Between the steel hoop of a simulator cabin and its plastic roof there is a gap, and something has to carry the roof there. Work in the hoop's plane, with heights from the cabin's waistline. The hoop is 40 mm square tube; its top face is at 1,120 mm, flat for 568 mm to either side of the middle, with outer corners of 220 mm radius. The roof's inner face is about 210 mm higher in the middle and curves down to the sides. Two removable roof shells rest here, up to 400 N in all, and grow more with heat than steel does. Two door hinges pass through, 289 to 310 mm from the middle, and the moving arms sweep up to 1,290 mm. One is needed per cabin, six a year, indoors.

The gap is tall and curved on both edges, so a flat board cut to shape fills it more simply than a second bent tube. Birch plywood, 25 mm thick, is routed in one set-up and stands on the middle of the 40 mm hoop, with room for a fillet of adhesive on both sides.

Its lower edge follows the hoop's flat and wraps round both corners down to 1,030 mm. The cut-out is 3 mm wider than the hoop at each side. A clearance of only 0.1 mm there would be too close for a bent tube: on a hoop 2 mm wide at each side the bow would ride up by about 2.5 mm and lift the roof. Adhesive fills the gap at the corners and holds the bow sideways. The upper edge follows the roof's inner face. The shells only rest on it; they can slide as they grow, and still come off.

Two slots, 34 mm wide and open at the bottom, let the hinges through with about 6 mm at each side. They end at 1,294 mm, just above the arms' highest sweep. Their corners have the router's 6 mm radius.

The part in CadQuery (millimetres):

```python
"""Roof bow. Stands on the hoop; the rear shells lie on it across the roof.
Drawn lying flat: x runs across the cabin from its middle, y up from the waistline, and z back from the bow's front face."""

import math
import cadquery as cq

SIDES = (-1, 1)
SMALL_TUBE = (40, 40, 3, 4.5)
BOND = 0.1
ROUTER_R = 6  # inside corners in plywood
HALF_WIDTH = 850
WIDEST_X, WIDEST_Z, SIDE_RISE_R, SIDE_PLAN_R = 370, 1280, 4500, 16000
WALL = 6
CREASE_BLEND, CREASE_RUN_OUT, CROWN_STEPS, CREASE_STEPS = 42, 1, 16, 7  # crown and crease are laid in narrow strakes
OUTLINE = [
    (600, 704, 600, 905), (250, 704, 250, 910), (-100, 712, -100, 918), (-400, 724, -390, 928),
    (-570, 648, -562, 882), (-740, 548, -735, 765), (-950, 512, -912, 698), (-1175, 560, -1087, 722),
    (-1335, 685, -1205, 832), (-1435, 865, -1238, 963), (-1465, 1080, -1228, 1085), (-1445, 1250, -1200, 1207),
    (-1365, 1410, -1128, 1348), (-1275, 1525, -1063, 1459), (-1185, 1635, -1015, 1590), (-1105, 1830, -948, 1731),
    (-1005, 2015, -872, 1862), (-865, 2135, -755, 1962), (-600, 2232, -532, 2032), (-250, 2325, -230, 2098),
    (150, 2382, 130, 2163), (550, 2372, 490, 2188), (900, 2278, 768, 2095), (1165, 2065, 996, 1903),
    (1345, 1800, 1140, 1690), (1485, 1540, 1214, 1500), (1562, 1260, 1238, 1300), (1528, 985, 1210, 1102),
    (1400, 810, 1130, 967), (1200, 720, 1006, 912), (920, 704, 838, 904),
]
BELT_Z = 1050
HOOP_X, LEAN_ANGLE = 405, 4  # the hoop leans forward; LEAN is its frame, with the hoop's middle at x = 0 and the waistline at z = 0
LEAN = cq.Location((HOOP_X, 0, BELT_Z), (0, 1, 0), -LEAN_ANGLE)
ARCH_GAP = 4
HOOP_FOOT = -90
ARCH_TOP = 1100
ARCH_CORNER = 200
ARCH_STRAIGHT = 60
HINGE_Y = 300
BOW_T, BOW_FOOT, BOW_SLOT = 25, 1030, (34, 1294)  # the bow fills the room between hoop and roof; the hinges pass through slots of this width and top
HOOP_PLAY = 3  # at each side of the hoop, as a bent tube's width varies; adhesive fills it


def side_y(x, z, depth=0.0):
    """Half the cabin's width on its side panel, depth under the skin."""
    ring = SIDE_PLAN_R - SIDE_RISE_R + math.sqrt((SIDE_RISE_R - depth) ** 2 - (z - WIDEST_Z) ** 2)
    return math.sqrt(ring**2 - (x - WIDEST_X) ** 2) - SIDE_PLAN_R + HALF_WIDTH


def point(place, x=0.0, y=0.0, z=0.0):
    return cq.Vector(*(place * cq.Location((x, y, z))).toTuple()[0])


def arch_leg(x, foot):
    """Centre (y, z) and radius of the leg of an arch that follows the side at x of the leaning frame."""
    half, spots = SMALL_TUBE[0] / 2, []
    for z, inset in ((foot, ARCH_STRAIGHT**2 / 2 / SIDE_RISE_R), (ARCH_TOP * 0.4, 0), (ARCH_TOP * 0.8, 0)):
        corners = [point(LEAN, x + s * half, 0, z) for s in SIDES]
        spots.append(cq.Vector(min(side_y(p.x, p.z, WALL + ARCH_GAP) for p in corners) - inset, z))
    outer = cq.Edge.makeThreePointArc(*spots)
    return outer.arcCenter(), outer.radius() - half


def arch_flat(x, foot):
    """Length of the straight top of an arch, between its corners."""
    centre, radius = arch_leg(x, foot)
    high = math.asin((ARCH_TOP - ARCH_CORNER - centre.y) / (radius - ARCH_CORNER))
    return 2 * (centre.x + (radius - ARCH_CORNER) * math.cos(high))


def profile(x0, z0, x1, z1):
    """Points across the skin at one station: over the crown, then round the crease until it runs out through the side."""
    def crown(share):
        k = 0.12 * share + 0.35 * share**2 + 0.53 * share**4  # the first term is draft at the middle seam
        return cq.Vector(x0 + (x1 - x0) * k, -share * side_y(x1, z1), z0 + (z1 - z0) * k)

    corner, last = crown(1), 1 - CREASE_BLEND / (crown(1) - crown(0.99)).Length / 100
    end = corner + cq.Vector(x1 - x0, 0, z1 - z0).normalized() * CREASE_BLEND
    blend = cq.Edge.makeBezier([crown(last), corner, cq.Vector(end.x, -side_y(end.x, end.z) - CREASE_RUN_OUT, end.z)])
    return [crown(last * (k - 0.5) / (CROWN_STEPS - 0.5)) for k in range(CROWN_STEPS)] + blend.positions([k / CREASE_STEPS for k in range(CREASE_STEPS + 1)])


def loop_through(points):
    return cq.Edge.makeSpline(list(points), periodic=True, parameters=list(range(len(points) + 1)))


def tangents_across(points):
    """Directions at the points of a spline through them."""
    steps = [0.0]
    for p, q in zip(points, points[1:]):
        steps.append(steps[-1] + (q - p).Length)
    curve = cq.Edge.makeSpline(list(points), parameters=steps)
    return [curve.tangentAt(t, mode="parameter") for t in steps]


def band(depth):
    """Roof, nose, belly and tail from the middle to the left side, depth under the skin."""
    stations = [profile(*station) for station in OUTLINE]
    rings = list(zip(*stations))
    across = list(zip(*(tangents_across(points) for points in stations)))
    wires = []
    for ring, directions in zip(rings, across):
        loop = loop_through(ring)
        inner = [
            p + loop.tangentAt(k, mode="parameter").cross(direction).normalized() * depth
            for k, (p, direction) in enumerate(zip(ring, directions))
        ]
        wires.append(cq.Wire.assembleEdges([loop_through(inner)]))
    return cq.Solid.makeLoft(wires, True).Shells()[0]


def body(depth):
    """The left half of the cabin as a solid, depth under the skin; it runs a little past the middle."""
    axis_y = SIDE_PLAN_R - HALF_WIDTH
    side = [(-side_y(WIDEST_X, z, depth), z) for z in range(350, 2551, 275)]
    slab = (
        cq.Workplane("YZ", origin=(WIDEST_X, 0, 0))
        .spline(side)
        .lineTo(50, side[-1][1])
        .lineTo(50, side[0][1])
        .close()
        .revolve(16, (axis_y, 0, 0), (axis_y, 1, 0))
        .rotate((WIDEST_X, axis_y, 0), (WIDEST_X, axis_y, 1), -8)
        .cut(cq.Workplane("XZ", origin=(0, 10, 0)).rect(8000, 8000).extrude(-1000))
    )
    return min(slab.val().split(band(depth)).Solids(), key=lambda s: s.Volume())


def room(place, depth):
    """The left half of the room inside the skin where a plane cuts it, in that plane's coordinates."""
    cutter = cq.Face.makePlane(8000, 8000).moved(place)
    return body(depth).intersect(cutter).Faces()[0].moved(place.inverse)


half, (slot_w, slot_top) = SMALL_TUBE[0] / 2 + BOND, BOW_SLOT
flat = arch_flat(0, HOOP_FOOT)
middle = LEAN * cq.Location(cq.Plane.named("YZ", (BOW_T / 2, 0, 0)))

zone = cq.Workplane(origin=(-HALF_WIDTH, BOW_FOOT, 0)).box(HALF_WIDTH, BOW_FOOT, BOW_T, centered=False)
hoop = (
    cq.Workplane()
    .rect(flat + 2 * (ARCH_CORNER + half + HOOP_PLAY), 2 * (ARCH_TOP + half))
    .extrude(BOW_T)
    .edges("|Z")
    .fillet(ARCH_CORNER + half)
)
slot = (
    cq.Workplane(origin=(-HINGE_Y, 0, 0))
    .rect(slot_w, 2 * slot_top)
    .extrude(BOW_T)
    .edges("|Z")
    .fillet(ROUTER_R)
)
bow = (
    cq.Workplane(obj=cq.Solid.extrudeLinear(room(middle, WALL), cq.Vector(0, 0, BOW_T)))
    .intersect(zone)
    .cut(hoop)
    .cut(slot)
    .mirror("YZ", union=True)
)

result = bow
```
